- Holds one power capacitor level in a motion platform's frame: a can 76 mm in diameter, 220 mm long, 1.4 kg.
- Datum: the inner edge of a flat cast base, on its centre line. The can's axis lies 54 mm above the base and square to that edge.
- The can reaches 56 mm outward over the base and 164 mm inward past its edge, where nothing supports it from below.
- Two M5 threads in the base, 25 mm outward of the edge and 20 mm either side of the centre line.
- The innermost 12 mm of the can carries a terminal cap; leave it free.
- Room: 57 mm either side of the axis, 79 mm above it.
- The can slides in and out from the inner end, with the cradle left in place.
- Steady vibration; can surface up to 60 °C.
- Needed: 300 a year.

Most of the can hangs past the base, so the cradle is a bracket as well as a clamp. Its centre of mass is 54 mm beyond the edge: 14 N × 54 mm is only 0.76 N m, which plastic carries easily.

A trough with a 4 mm wall supports the can from below over 151 mm. Under it a 32 mm wide keel slopes down to a foot, deepest at the base, where the moment is greatest. Two M5 screws hold the foot through 8 mm of material, with 11 mm wells for their heads.

A 30 mm wide collar grips the can. It has a 2 mm slit and an M4 clamp screw at one side, so one screw frees the can to slide out inward. The screw is an M4 × 25. Its thread is a brass insert, M4 and 8 mm long, set hot from below into the 5 mm hole in the lower ear, so the screw's pull draws it further in. The bore is 76.2 mm.

Printing suits this mix of trough, keel and collar at 300 a year. It is printed standing on the foot's end, so the layers run round the collar and the clamp's pull doesn't part them. ASA stays stiff at 60 °C.

The model, in CadQuery:

```python
"""Capacitor cradle.

The can's axis is at x = 0, z = 0, and +y points outward. The base's inner edge lies at y = 238, its top at z = -54.
BASE_TOP and CAP_Z are heights above the floor; only their difference counts here.
"""

import cadquery as cq

SIDES = (1, -1)
CLEAR = {3: 3.4, 4: 4.5, 5: 5.5, 6: 6.6, 8: 9, 10: 11}


def both(points):
    """Points and their mirror images across x = 0."""
    return [(s * p[0], *p[1:]) for p in points for s in (SIDES if p[0] else (1,))]


FOOT_H = 95
PAD_GAP = 5
BASE_Z = FOOT_H + PAD_GAP
BASE_T = 18
BASE_TOP = BASE_Z + BASE_T
BASE_IN = 238
CAP_D = 76
CAP_L = 220
CAP_Y = 74
CAP_Z = 172
TROUGH, TROUGH_T, CLAMP_Y, CLAMP_W, CLAMP_X = (120, 271), 4, 180, 30, 48
CRADLE_FOOT, KEEL_W, CRADLE_SCREWS = 30, 32, both([(20, 263)])


def across(y):
    """The workplane at y whose x and y are the model's x and z; it faces -y."""
    return cq.Workplane("XZ", origin=(0, y, 0))


CLAMP_SCREWS, CLAMP_GAP, CLAMP_EAR = [(CLAMP_X, CLAMP_Y)], 2, 8

r, drop = CAP_D / 2, CAP_Z - BASE_TOP
trough_l = TROUGH[1] - TROUGH[0]

trough = (
    across(TROUGH[1])
    .circle(r + TROUGH_T)
    .extrude(trough_l)
    .cut(across(TROUGH[1]).center(0, r / 2).rect(4 * r, 2 * r).extrude(trough_l))
)
clamp = (
    across(CLAMP_Y + CLAMP_W / 2)
    .circle(r + TROUGH_T + 0.5)
    .extrude(CLAMP_W)
    .pushPoints([(CLAMP_X - 4, -2)])
    .rect(22, 2 * (CLAMP_GAP + CLAMP_EAR + 2))
    .extrude(CLAMP_W)
)
foot = (
    cq.Workplane("XY", origin=(0, TROUGH[1] - CRADLE_FOOT / 2, -drop))
    .rect(56, CRADLE_FOOT)
    .extrude(drop - r / 2 - 5)
)
keel = [(TROUGH[0] + 10, 6 - r), (TROUGH[0] + 10, -r - 1), (BASE_IN, -drop), (TROUGH[1], -drop), (TROUGH[1], 6 - r)]

cradle = (
    trough.union(clamp)
    .union(foot)
    .union(cq.Workplane("YZ").polyline(keel).close().extrude(KEEL_W / 2, both=True))
    .cut(across(CAP_Y).circle(r + 0.1).extrude(-CAP_L))
)

cradle_screws = cq.Workplane("XY").pushPoints(CRADLE_SCREWS)
cradle = (
    cradle.cut(cradle_screws.circle(CLEAR[5] / 2).extrude(-drop))
    .cut(cradle_screws.circle(5.5).extrude(-(drop - 8)))
)

clamp_screws = cq.Workplane("XY").pushPoints(CLAMP_SCREWS)
cradle = (
    cradle.cut(clamp_screws.rect(30, CLAMP_W).extrude(CLAMP_GAP))
    .cut(clamp_screws.circle(CLEAR[4] / 2).extrude(r))
    .cut(clamp_screws.circle(2.5).extrude(-14))
)

result = cradle
```
